Two wheels of a toy's head turn at different speeds, up to 540 rpm, but must stay in line, and this axle runs through both of their gears. Measured from the middle, each gear has a 1.62 mm plastic bore from 6.3 to 12.7 mm, closed at its outer end by the wheel; the left gear must be gripped and the right one must turn freely. A third gear with the same bore, at 1.8 to 4.0 mm on the left, must also be gripped and takes up to 10.5 mN m from the left one. The toy lives indoors, and the maker needs 200,000 axles a year.

The bores are all alike, so the axle makes the difference between fast and free. It is 22 mm long. Its left 12 mm are knurled to 1.7 mm and bite 0.04 mm deep into the two gears that must hold. The rest is a smooth 1.5 mm, which leaves the right gear 0.12 mm to run.

Each end reaches 4.7 mm into its wheel's gear. On the right the play then allows a tilt of about 0.12/4.7, or 1.5 degrees. The ends stop 1.7 mm short of the bores' ends, so the axle never pushes on a wheel.

Soft C10C wire is enough: 10.5 N mm on a 1.5 mm core gives 16 x 10.5/(π x 1.5³) = 16 MPa in shear. At this volume it is cut and formed cold from wire, then nickel plated against rust. Both ends are chamfered, and a short taper leads into the knurl.

The part in CadQuery (millimetres):

```python
"""Axle."""

import cadquery as cq

AXLE_D = 1.5
KNURL_D = 1.7
AXLE_L = 22
KNURL_L = 12


def axle_profile():
    """Radius and z, which runs from the middle to the left: the knurled end grips the left gear and the third gear, and the right gear runs on the plain end."""
    step = AXLE_L / 2 - KNURL_L
    return [(0, -AXLE_L / 2), (AXLE_D / 2 - 0.15, -AXLE_L / 2), (AXLE_D / 2, 0.15 - AXLE_L / 2), (AXLE_D / 2, step - 0.3), (KNURL_D / 2, step),
            (KNURL_D / 2, AXLE_L / 2 - 0.2), (KNURL_D / 2 - 0.2, AXLE_L / 2), (0, AXLE_L / 2)]


result = cq.Workplane("XZ").polyline(axle_profile()).close().revolve(360, (0, 0, 0), (0, 1, 0))
```
